- The sliding jaw of a pocket wrench. It travels 20 mm from a fixed jaw that spans x -27.5 to 13.5 and is 12 thick.
- Datum (mm): x from the drive axis, z from the body's back, depth below the fixed jaw's face.
- Guide: T-slot 14 wide from z 2. Roof at z 10 down to depth 25.5, then at z 6.5 down to depth 60; both ends R7. Neck slot 5 wide, open at z 12. Mouth corners R2.2.
- Drive: M4 steel rod at z 8.5, held in the jaw from depth 27.3, pulls 1.73 kN. Its 9 diameter wheel fills depth 27.5 to 41.5.
- Stop: slot in the body's back at x -4.5, depth 24.1 to 48.4, for an M2 screw's 3.8 head.
- Nut load: 1.73 kN, 15.6 from the axis, or 0.91 kN at 23.4.
- Scale zero: depth 25, beside the neck.
- Glow vial: seat 7 x 1.6, 1.5 deep, lengthwise in the shank's front, centred at depth 13.
- Sweat and rain. 1,500 a year.

The nut pulls off to one side, so this piece is mostly a beam: 1.73 kN x 15.6 mm = 27 N m. The T-shaped shank, 13.92 mm wide with 1786 mm4, sees about 105 MPa from that and 15 MPa from the pull. Titanium grade 2 yields at 275 MPa and doesn't rust. The jaw is milled from plate and tumbled.

A 2.2 mm fillet joins shank and head and fits the guide's mouth. The head is 10 mm high. Its gripping edges have only a 0.25 mm chamfer, to keep the full bite, while the outer edges have 1.2 mm for the hand.

The shank runs on behind the wheel as a tail to depth 53, so some 30 mm stays guided at full travel. A trough of 9.5 mm diameter clears the wheel. The tail also takes the M2 stop screw, and the shank's end is tapped 7.5 mm deep for the rod. An index line faces the scale's zero.

CAD program (FreeCAD, mm):

```python
"""Jaw, drawn shut. x and z are the brief's; y runs up, with the fixed jaw's face at y 85, so depth is 85 - y."""

import FreeCAD as App
import Part
from FreeCAD import Vector
from math import radians, tan

THICK = 12
BEVEL, RIM, POCKET_DEPTH, POCKET_R = 1.2, 0.25, 0.5, 1.1
NOSE_X = -27.5
HEEL_X = 13.5
FACE_Y = 85
TOP_Y = 95
NOSE_Y = 89
SLOPE = 30
CORNER_R, INSIDE_R = 1.5, 2.2
RISE = tan(radians(SLOPE))
FIELD_H = 5
JAW_FIELD = (-24.7, 7, 86.7)
ROD_Z, FLOOR_Z, TAIL_Z, LIP_Z, TEE_W = 8.5, 2, 6.5, 10, 14
TAIL_Y, TAIL_R, FLANGE_Y, TROUGH_D = 32, 1, 61, 9.5  # the trough clears the wheel
NECK_W, ROOT_R, SHANK_Y, SHANK_Z = 5, 2.2, 57.7, THICK - POCKET_DEPTH
FLANK_PLAY, FACE_PLAY = 0.04, 0.06  # a side, off the shank
FLANGE_W, SHANK_W = TEE_W - 2 * FLANK_PLAY, NECK_W - 2 * FACE_PLAY  # the flange guides, the neck runs clear
ROD_D = 4
PITCH = 0.7
ROD_TAP = 7.5
ROD_DRILL = 8.8
STOP_X = -4.5
STOP_Y = 39
STOP_D = 2
ZERO_Y, TICK_DEPTH, INDEX_L = 60, 0.2, 3  # the shank's index is a plain line
VIAL_L, VIAL_W, VIAL_DEPTH = 7, 1.6, 1.5
SHANK_VIAL = (0, 72)
JAW_HEAD = [(HEEL_X, FACE_Y), (HEEL_X, TOP_Y), (NOSE_X + (TOP_Y - NOSE_Y) / RISE, TOP_Y),
            (NOSE_X, NOSE_Y), (NOSE_X, FACE_Y)]
ARM_X, ARM_H = 10, 1  # the shank's anchor inside the head


def field(x0, x1, y, left, right):
    """A pocket whose two ends rise at these angles."""
    return [(x0, y), (x1, y), *[(x + FIELD_H / tan(radians(a)), y + FIELD_H) for x, a in ((x1, right), (x0, left))]]


def prism(outline, z, height):
    """An upright prism on this outline, standing at height z."""
    points = [Vector(x, y, z) for x, y in outline]
    return Part.Face(Part.makePolygon(points + points[:1])).extrude(Vector(0, 0, height))


def uprights(prism, y0, y1):
    """The upright edges of a prism from y0 to y1."""
    return [e for e in prism.Edges if e.BoundBox.ZLength > 0.1 and y0 - 0.1 < e.CenterOfMass.y < y1 + 0.1]


def stem(side, z, height):
    """A symmetrical stem with this right side, rounded where it meets the head."""
    right = [*side, (ARM_X, FACE_Y), (ARM_X, FACE_Y + ARM_H)]
    left = [(-x, y) for x, y in reversed(right)]
    solid = prism(right + left, z, height)
    roots = [e for e in uprights(solid, FACE_Y, FACE_Y) if abs(e.CenterOfMass.x) < ARM_X - 0.5]
    return solid.makeFillet(ROOT_R, roots)


def rim(shape, x0, x1, y0, y1, z):
    """The edges of a shape at height z that lie within these bounds."""
    bounds = App.BoundBox(x0 - 0.1, y0 - 0.1, z - 0.1, x1 + 0.1, y1 + 0.1, z + 0.1)
    return [e for e in shape.Edges if bounds.isInside(e.BoundBox)]


JAW_POCKET = field(*JAW_FIELD, left=SLOPE, right=45)

jaw = prism(JAW_HEAD, 0, THICK)
jaw = jaw.makeFillet(CORNER_R, uprights(jaw, NOSE_Y, TOP_Y))
outline = [e for z in (0, THICK) for e in rim(jaw, NOSE_X, HEEL_X, FACE_Y, TOP_Y, z)]
jaw = jaw.makeChamfer(BEVEL, [e for e in outline if e.CenterOfMass.y > FACE_Y + 0.1])
jaw = jaw.makeChamfer(RIM, [e for z in (0, THICK) for e in rim(jaw, NOSE_X, HEEL_X, FACE_Y, FACE_Y, z)])

# Shallow pockets with chamfered rims
xs, ys = zip(*JAW_POCKET)
for z in (0, THICK):
    pocket = prism(JAW_POCKET, z - POCKET_DEPTH, 2 * POCKET_DEPTH)
    pocket = pocket.makeFillet(POCKET_R, uprights(pocket, min(ys), max(ys)))
    jaw = jaw.cut(pocket)
    jaw = jaw.makeChamfer(RIM, rim(jaw, min(xs), max(xs), min(ys), max(ys), z))

# Shank: tail, flange and neck
back = FLOOR_Z + FACE_PLAY
tail = Part.makeBox(
    FLANGE_W, FACE_Y - ROOT_R - TAIL_Y, TAIL_Z - FACE_PLAY - back,
    Vector(-FLANGE_W / 2, TAIL_Y, back),
)
tail = tail.makeFillet(TAIL_R, uprights(tail, TAIL_Y, TAIL_Y))
# The flange narrows to the neck at 45 degrees
shoulder_y = FLANGE_Y + (FLANGE_W - SHANK_W) / 2
flange = stem(
    [(SHANK_W / 2, SHANK_Y), (SHANK_W / 2, FLANGE_Y), (FLANGE_W / 2, shoulder_y), (FLANGE_W / 2, FACE_Y)],
    back, LIP_Z - FACE_PLAY - back,
)
flange = flange.makeFillet(INSIDE_R, uprights(flange, FLANGE_Y, shoulder_y))
neck = stem([(SHANK_W / 2, SHANK_Y), (SHANK_W / 2, FACE_Y)], back, SHANK_Z - back)
trough = Part.makeCylinder(TROUGH_D / 2, SHANK_Y - TAIL_Y, Vector(0, TAIL_Y, ROD_Z), Vector(0, 1, 0))
jaw = jaw.fuse(tail).fuse(flange).fuse(neck).cut(trough).removeSplitter()

# Vial seat, index line, and the threads of stop screw and rod
vial_x, vial_y = SHANK_VIAL
x0, x1 = vial_x - VIAL_W / 2, vial_x + VIAL_W / 2
y0, y1 = vial_y - VIAL_L / 2, vial_y + VIAL_L / 2
low, high = y0 + VIAL_W / 2, y1 - VIAL_W / 2
floor = SHANK_Z - VIAL_DEPTH
slot = Part.Wire([
    Part.LineSegment(Vector(x1, low, floor), Vector(x1, high, floor)).toShape(),
    Part.Arc(Vector(x1, high, floor), Vector(vial_x, y1, floor), Vector(x0, high, floor)).toShape(),
    Part.LineSegment(Vector(x0, high, floor), Vector(x0, low, floor)).toShape(),
    Part.Arc(Vector(x0, low, floor), Vector(vial_x, y0, floor), Vector(x1, low, floor)).toShape(),
])
seat = Part.Face(slot).extrude(Vector(0, 0, VIAL_DEPTH))
jaw = jaw.cut(seat)
jaw = jaw.makeChamfer(RIM, rim(jaw, x0, x1, y0, y1, SHANK_Z))

groove = Part.makePolygon([
    Vector(-INDEX_L / 2, ZERO_Y, SHANK_Z - TICK_DEPTH),
    Vector(-INDEX_L / 2, ZERO_Y + TICK_DEPTH, SHANK_Z),
    Vector(-INDEX_L / 2, ZERO_Y - TICK_DEPTH, SHANK_Z),
    Vector(-INDEX_L / 2, ZERO_Y, SHANK_Z - TICK_DEPTH),
])
index = Part.Face(groove).extrude(Vector(INDEX_L, 0, 0))
stop = Part.makeCylinder(STOP_D / 2, THICK, Vector(STOP_X, STOP_Y, 0))
rod_end = Vector(0, SHANK_Y, ROD_Z)
thread = Part.makeCylinder(ROD_D / 2, ROD_TAP, rod_end, Vector(0, 1, 0))
drill = Part.makeCylinder((ROD_D - PITCH) / 2, ROD_DRILL, rod_end, Vector(0, 1, 0))
jaw = jaw.cut(index).cut(stop).cut(thread).cut(drill)

result = jaw
Part.show(result)
```
